- Datum: x = 0 midway between the punches, y = 0 on their line (rear positive), z = 0 at the foot of the steel base's skirt.
- The tray closes a desk punch from below, catches its 6 mm paper chips and must not scratch the desk.
- Skirt: 114 mm wide, y = -25 to 101, leaning in 7 degrees. At the foot its sides run straight to y = 35, then curve in at 280 mm radius to a rear edge bowed at 300 mm radius. The corners are rounded 9 mm in front and 17 mm at the rear. Slots 10 x 2.2 mm at x = 0, front and rear, centred at z = 3.85.
- Dies at x = ±40. Their underside is at z = 11.7.
- A sliding paper guide enters from the left along y = 0, through skirt notches 18.8 mm wide and 5 mm high. Its bar is 14 x 2.5 mm and reaches 119 mm from the finger, underside at z = -0.6. Pushed home, the finger stands 61.5 mm left of centre.
- The guide's finger must click at 105, 139.7 and 148.5 mm left of centre and stop at the last. Sprung bumps, 0.7 mm proud of the bar's sides, sit 116 mm from the finger. A barb on top, 3 mm wide and 1.2 mm high, has its stop face at 115 mm.
- Users take the tray off by hand. 200,000 a year.

Polypropylene suits a tray that must flex at every emptying, and it is kind to the desk. It is moulded with 1.8 mm walls in a two-plate tool without slides.

Two lugs reach about 0.5 mm through the skirt's face. They slope 45 degrees both ways, so a push snaps them in and a pull frees them. A 40 mm slit under each lets the rim spring, and lets the mould reach the lug. Thumb tabs at the rear stand out 5 to 6 mm from the bowed rim.

The guide runs in a housing across the floor, with 0.25 mm of play round the bar. Its lips carry the bar from below, each under a window that the tool needs. Notches every 8.7 mm meet A5 and A4 exactly and Letter within 0.1 mm. A groove in the roof ends where the barb must stop.

The housing lies right under the dies, so a low gable there sheds the chips. Its ridge is 6 mm below the die, a chip's width.

CAD program (FreeCAD, mm):

```python
"""Chip tray. Here z = 0 is its underside, 1.8 mm below the brief's z = 0 at the foot of the skirt."""

from math import radians, sqrt, tan

import FreeCAD as App
import Part
from FreeCAD import Vector

HOLE_D = 6
SPACING = 80
SIDES = (-SPACING / 2, SPACING / 2)
A4 = 148.5
A5 = 105
SHEET = 1.52
WALL, TRAY_H, RIM_R, FOOT_R, DRAFT = 1.8, 8, 0.6, 1, 1
TRAY_PLAY, ROOT_R = 0.3, 0.45
LUG_L, LUG_Z, LUG_LAND, LUG_REACH = 8, 5.3, 0.4, 1
SLIT_L, SLIT_IN, SLIT_OUT = 40, 1.3, 0.5  # floor slits, from the foot of the skirt
THUMB_X, THUMB_W, THUMB_OUT, THUMB_R = 30, 15, 4, 3
RIB_T, RIB_H, RIB_L, RIB_YS = 1, 2.5, 90, (30, 55, 80)
BASE_PLAN = dict(half=57, front=-25, waist=35, rear=101, side_r=280, rear_r=300, corner_r=17)
BASE_FRONT_R = 9
TABLE_Z = 15
BAR_W, BAR_T, BAR_Z = 14, 2.5, 1.2
BAR_L, BAR_PLAY = 119, 0.25
CLICK = (A4 - A5) / 5  # the detents meet A4, Letter and A5
GUIDE_IN = A5 - 5 * CLICK
BUMP_X, BUMP_R, BUMP_H = BAR_L - 3, 1.5, 0.7
BARB_X = BAR_L - 4
BARB_W = 3
BARB_H = 1.2
LIP_L, LIP_W, HOUSING_T = 5, 1.8, 1.2
BUMP_YS = [way * (BAR_W / 2 + BUMP_H - BUMP_R) for way in (-1, 1)]
NOTCH_XS = [BUMP_X - GUIDE_IN - k * CLICK for k in range(11)]
LIP_XS = [NOTCH_XS[0] - (k + 0.5) * CLICK for k in (1, 4, 7, 10, 11)]
CHANNEL_HALF, CHANNEL_Z = BAR_W / 2 + BAR_PLAY, BAR_Z + BAR_T + BAR_PLAY
HOUSING_W, HOUSING_Z = 2 * (BAR_W / 2 + BUMP_H + HOUSING_T), CHANNEL_Z + HOUSING_T
RIDGE_W, RIDGE_SLOPE = 7.5, 35
GABLE_L, GABLE_Y, GABLE_Z = 10, -1, TABLE_Z - SHEET - HOLE_D  # a chip's width under the die
TRAY_HALF = BASE_PLAN["half"] + TRAY_PLAY + WALL


def arc(start, end, centre):
    """The shorter arc about a centre."""
    middle = (start - centre + end - centre).normalize() * (start - centre).Length
    return Part.Arc(start, centre + middle, end)


def shield(z, inset, half, front, waist, rear, side_r, rear_r, corner_r, front_r):
    """Plan of the base: parallel sides that curve in behind the waist to a bowed rear edge."""
    front += inset
    half, rear, side_r, rear_r, corner_r, front_r = (
        size - inset for size in (half, rear, side_r, rear_r, corner_r, front_r)
    )
    # the rear corner's centre, from the centres of the side and rear arcs
    side_c, rear_c = Vector(half - side_r, waist, z), Vector(0, rear - rear_r, z)
    gap = rear_c - side_c
    along = ((side_r - corner_r) ** 2 - (rear_r - corner_r) ** 2 + gap.Length**2) / (2 * gap.Length)
    across = sqrt((side_r - corner_r) ** 2 - along**2)
    u = Vector(gap).normalize()
    corner_c = side_c + u * along + Vector(-u.y, u.x, 0) * across
    side_end = side_c + (corner_c - side_c).normalize() * side_r
    rear_end = rear_c + (corner_c - rear_c).normalize() * rear_r

    # right half from the front, then its mirror image; a side without a centre is straight
    points = [
        Vector(half - front_r, front, z),
        Vector(half, front + front_r, z),
        Vector(half, waist, z),
        side_end,
        rear_end,
    ]
    centres = [Vector(half - front_r, front + front_r, z), None, side_c, corner_c]
    points += [Vector(-p.x, p.y, z) for p in reversed(points)]
    centres += [rear_c] + [c and Vector(-c.x, c.y, z) for c in reversed(centres)] + [None]
    edges = []
    for start, end, centre in zip(points, points[1:] + points[:1], centres):
        curve = Part.LineSegment(start, end) if centre is None else arc(start, end, centre)
        edges.append(curve.toShape())
    return Part.Wire(edges)


def base_plan(inset, z=0):
    """Outline of the skirt where it stands on the tray's floor."""
    return shield(z, inset, **BASE_PLAN, front_r=BASE_FRONT_R)


def base_block(inset, height, taper, z=0):
    """Drafted block on the base's plan; it narrows upward if taper > 0."""
    top = inset + height * tan(radians(taper))
    return Part.makeLoft([base_plan(inset, z), base_plan(top, z + height)], True, True)


def rect_block(x, y, length, width, height):
    """Drafted block on a centred rectangle at z = 0."""
    wires = []
    for z in (0, height):
        inset = z * tan(radians(DRAFT))
        a, b = length / 2 - inset, width / 2 - inset
        corners = [(-a, -b), (a, -b), (a, b), (-a, b), (-a, -b)]
        wires.append(Part.makePolygon([Vector(x + i, y + j, z) for i, j in corners]))
    return Part.makeLoft(wires, True, True)


def bar_along_x(profile, x, half_length):
    """Prism of a y, z profile, to both sides of x."""
    points = [Vector(x - half_length, y, z) for y, z in profile]
    face = Part.Face(Part.makePolygon(points + points[:1]))
    return face.extrude(Vector(2 * half_length, 0, 0))


def edges_at(shape, z):
    return [e for e in shape.Edges if all(abs(v.Z - z) < 1e-5 for v in e.Vertexes)]


def lug_places():
    """At the foot of the skirt, y and the way outward: front and rear."""
    return [(BASE_PLAN["front"], -1), (BASE_PLAN["rear"], 1)]


def tray_room():
    room = base_block(-TRAY_PLAY, TRAY_H - WALL, -DRAFT, WALL)
    return room.makeFillet(ROOT_R, edges_at(room, WALL))


def tray_channel():
    """The guide's way under the tray: detent notches in both walls, and a groove in the roof whose end stops the barb."""
    end, flare = BAR_L - GUIDE_IN, CHANNEL_Z * tan(radians(DRAFT))
    length = end + TRAY_HALF + 1
    channel = rect_block(end + flare - length / 2, 0, length, 2 * CHANNEL_HALF, CHANNEL_Z)
    notches = [
        Part.makeCone(BUMP_R + 0.02 + flare, BUMP_R + 0.02, CHANNEL_Z, Vector(x, y, 0))
        for x in NOTCH_XS
        for y in BUMP_YS
    ]
    groove_w = BARB_W + 4 * BAR_PLAY
    groove = Part.makeBox(
        end + A4 - BARB_X, groove_w, BARB_H, Vector(BARB_X - A4, -groove_w / 2, CHANNEL_Z)
    )
    return channel.multiFuse(notches + [groove]).removeSplitter()


def lip_plan():
    """Lips that carry the guide."""
    return Part.makeCompound(
        [
            Part.makePlane(
                LIP_L,
                LIP_W,
                Vector(x - LIP_L / 2, way * (CHANNEL_HALF - LIP_W / 2) - LIP_W / 2, 0),
            )
            for x in LIP_XS
            for way in (-1, 1)
        ]
    )


def lug_slits():
    """A slit under each lug lets the mould reach it, and lets the rim spring out as the tray is pressed on or pulled off."""
    slits = Part.makeCompound([rect_block(0, y, SLIT_L, 4 * WALL, LUG_Z) for y, _ in lug_places()])
    slits = slits.common(base_block(-SLIT_OUT, TRAY_H, DRAFT))
    return slits.cut(base_block(SLIT_IN, TRAY_H, -DRAFT))


def rib_plan(y, inset, z):
    """Slot outline of a floor rib."""
    r, end = RIB_T / 2 - inset, (RIB_L - RIB_T) / 2
    curves = [
        Part.LineSegment(Vector(-end, y - r, z), Vector(end, y - r, z)),
        Part.Arc(Vector(end, y - r, z), Vector(end + r, y, z), Vector(end, y + r, z)),
        Part.LineSegment(Vector(end, y + r, z), Vector(-end, y + r, z)),
        Part.Arc(Vector(-end, y + r, z), Vector(-end - r, y, z), Vector(-end, y - r, z)),
    ]
    return Part.Wire([curve.toShape() for curve in curves])


tray = base_block(-TRAY_PLAY - WALL, TRAY_H, -DRAFT)
tray = tray.makeFillet(FOOT_R, edges_at(tray, 0))
tray = tray.makeFillet(RIM_R, edges_at(tray, TRAY_H))
tray = tray.cut(tray_room())

# housing of the guide, and floor ribs
housing_top = HOUSING_W / 2 - (HOUSING_Z - WALL) * tan(radians(DRAFT))
ridge_top = RIDGE_W / 2 - BARB_H / tan(radians(RIDGE_SLOPE))
housing_side = [
    (HOUSING_W / 2, WALL),
    (housing_top, HOUSING_Z),
    (RIDGE_W / 2, HOUSING_Z),  # a ridge over the barb's groove
    (ridge_top, HOUSING_Z + BARB_H),
]
housing = bar_along_x(
    housing_side + [(-y, z) for y, z in reversed(housing_side)], 0, TRAY_HALF - WALL / 2
)
ribs = [
    Part.makeLoft(
        [rib_plan(y, 0, WALL), rib_plan(y, RIB_H * tan(radians(DRAFT)), WALL + RIB_H)], True, True
    )
    for y in RIB_YS
]
tray = tray.multiFuse([housing] + ribs).removeSplitter()
rib_feet = App.BoundBox(
    -RIB_L / 2, RIB_YS[0] - RIB_T, WALL - 0.1, RIB_L / 2, RIB_YS[-1] + RIB_T, WALL + 0.1
)
tray = tray.makeFillet(ROOT_R, [e for e in tray.Edges if rib_feet.isInside(e.CenterOfMass)])

# a low gable under each die sheds the chips toward the rear
gable = [(-RIDGE_W / 2, HOUSING_Z), (GABLE_L / 2, HOUSING_Z), (GABLE_Y, GABLE_Z)]
for x in SIDES:
    tray = tray.fuse(bar_along_x(gable, x, GABLE_L / 2)).removeSplitter()
tray = tray.cut(tray_channel()).removeSplitter()

# lips, each under a window in the housing
tray = tray.cut(lip_plan().extrude(Vector(0, 0, HOUSING_Z))).removeSplitter()
tray = tray.fuse(lip_plan().extrude(Vector(0, 0, BAR_Z - BAR_PLAY))).removeSplitter()
tray = tray.cut(lug_slits()).removeSplitter()

# lugs that snap into the skirt, sloped 45 degrees above and below so that a pull frees them
ramp = LUG_REACH + WALL / 2
lug = [
    (-LUG_REACH, LUG_Z),
    (WALL / 2, LUG_Z - ramp),
    (WALL / 2, LUG_Z + LUG_LAND + ramp),
    (-LUG_REACH, LUG_Z + LUG_LAND),
]
for y, way in lug_places():
    tray = tray.fuse(bar_along_x([(y + way * out, z) for out, z in lug], 0, LUG_L / 2))

# two tabs by which the thumbs push the tray off at the rear
thumb_y = BASE_PLAN["rear"] + TRAY_PLAY + WALL + THUMB_OUT - THUMB_W / 2
inside = Part.Face(base_plan(-TRAY_PLAY - WALL / 2)).extrude(Vector(0, 0, TRAY_H + 1))
for way in (-1, 1):
    corner = Vector(way * THUMB_X - THUMB_W / 2, thumb_y - THUMB_W / 2, TRAY_H - WALL)
    tab = Part.makeBox(THUMB_W, THUMB_W, WALL, corner)
    upright = [e for e in tab.Edges if e.BoundBox.ZLength > WALL / 2]
    tray = tray.fuse(tab.makeFillet(THUMB_R, upright).cut(inside))

result = tray.removeSplitter()
Part.show(result)
```
